Before it reaches a tensioner, winding wire is wiped clean between two felt pads. This part carries the pads at the right distance from the mounting plate.

- Datum: the mounting plate's front face. The wire runs parallel to it, 13 mm in front.
- Felts: 54 x 24 mm and 4 mm thick each, one on either side of the wire, which crosses their short side.
- Two M5 screws, 42 mm apart, pass through a strap, the felts and this part into the plate.
- Room, from the middle between the screws: 29 mm to the plate's edge on one side, 38 mm to a spring anchor on the other, and 23 mm to the plate's lower edge.
- Load: light finger pressure from a thumb screw. The felts are changed weekly.
- 80 a year.

Thickness follows from the wire: 13 mm less one 4 mm felt leaves 9 mm. The part is a plain block of 6061 aluminium, milled to that height and anodised, because the load is only a thumb screw's pressure.

It is 58 mm long, so the felt is backed over its whole length with 2 mm to spare at each end, and the block stops level with the plate's edge. Across, it is 38 mm wide and ends 4 mm above the plate's lower edge. The corners are rounded to 2 mm.

Two 5.5 mm clearance holes on 42 mm centres let the strap's screws pass into the plate. The same screws hold strap, felts and block, so the block needs no threads of its own.

CAD program (OpenSCAD, mm):

```openscad
// Wiper base.

$fn = 96;

WIPER_PITCH = 42;

w = 58;
h = 38;
t = 9;
hole = 5.5;
places = [for (s = [-1, 1]) [s * WIPER_PITCH / 2, 0]];
r = 2;
eps = 0.01;

module rectangle(w, h, r) {
    offset(r)
        square([w - 2 * r, h - 2 * r], center = true);
}

module drill(d, depth, places) {
    for (p = places)
        translate([p[0], p[1], -eps])
            cylinder(d = d, h = depth + 2 * eps);
}

difference() {
    linear_extrude(t)
        rectangle(w, h, r);
    drill(hole, t, places);
}
```
